We need a cross member that holds up the sides of a load deck on a small tracked carrier. Measure from the machine's centreline and from the underside of two deck rails.

The rails are 25 mm wide, run fore and aft at ±90 mm, and are welded on top of your part. Two legs of 40 x 15 mm tube come up from below, leaning 30° inward, and meet its underside at ±107 mm. They are welded all round and already closed at the foot. At ±270 mm a 3 mm plate is welded over each end and carries the deck's edge. A rubber track passes 45 mm below the rails.

Worst load is 1,000 N down on one end. It works outdoors in rain. 800 a year.

The load hangs well outside the legs, and there are only 45 mm above the track. I use 40 x 15 x 2 mm steel tube laid flat, sawn square to 540 mm. It takes 15 mm of the height, and its 40 mm width matches the legs.

A leg's outer edge meets the tie at about 116 mm, so 1,000 N on the end plate has a lever of about 155 mm. With its rounded corners the tube's section modulus is about 923 mm³, which gives 155,000 / 923 = 168 MPa, against 235 yield.

Three 5 mm holes go through the lower wall only, at the middle and at ±107 mm. The outer two open into the legs, which would otherwise be sealed while they are welded. The middle one lets air out of the tube while its end plates are welded on.

The tube and legs can't drain, so they are sealed. Left open, the middle hole would let in water that could run through the outer two into the legs, which are closed at the foot, and rust them from inside. I have the end plates welded all round, and the 5 mm middle hole then welded shut once the frame has cooled, so that no water gets in. The model is the tube as it goes to the welder, with all three holes open.

The model, in FreeCAD:

```python
"""Rail tie. z runs along the tube from the machine's centreline and +x points down; the rails' underside is at x = -7.5.

The holes underneath vent the legs and the tube for welding; the middle one is welded shut afterwards.
"""

import FreeCAD as App
import Part
from FreeCAD import Vector
from math import cos, radians, sin

SHEET = 3
DECK_TOP = 280
DECK_UNDER = DECK_TOP - SHEET
BEAM_TOP = 132
TUBE_WIDE, TUBE_NARROW, TUBE_WALL, TUBE_CORNER = 40, 15, 2, 3
LEG_FOOT_X, LEG_LEAN = 175, 30
RAIL_HEIGHT = 12
RAIL_UNDER = DECK_UNDER - RAIL_HEIGHT
TIE_LENGTH, TIE_UNDER = 540, RAIL_UNDER - TUBE_NARROW  # the ties run on under the rails, and their caps carry the deck's sides
LEG_LENGTH = (TIE_UNDER - BEAM_TOP) / cos(radians(LEG_LEAN))
LEG_TOP_X = LEG_FOOT_X - LEG_LENGTH * sin(radians(LEG_LEAN))
VENT = 5


def rounded_bar(narrow, wide, corner):
    bar = Part.makeBox(narrow, wide, TIE_LENGTH, Vector(-narrow / 2, -wide / 2, -TIE_LENGTH / 2))
    long_edges = [e for e in bar.Edges if abs(e.CenterOfMass.z) < 1]
    return bar.makeFillet(corner, long_edges)


TIE_VENTS = (-LEG_TOP_X, 0, LEG_TOP_X)

tie = rounded_bar(TUBE_NARROW, TUBE_WIDE, TUBE_CORNER)
tie = tie.cut(rounded_bar(TUBE_NARROW - 2 * TUBE_WALL, TUBE_WIDE - 2 * TUBE_WALL, TUBE_CORNER - TUBE_WALL))
for z in TIE_VENTS:
    tie = tie.cut(Part.makeCylinder(VENT / 2, TUBE_NARROW, Vector(0, 0, z), Vector(1, 0, 0)))

result = tie
Part.show(result)
```
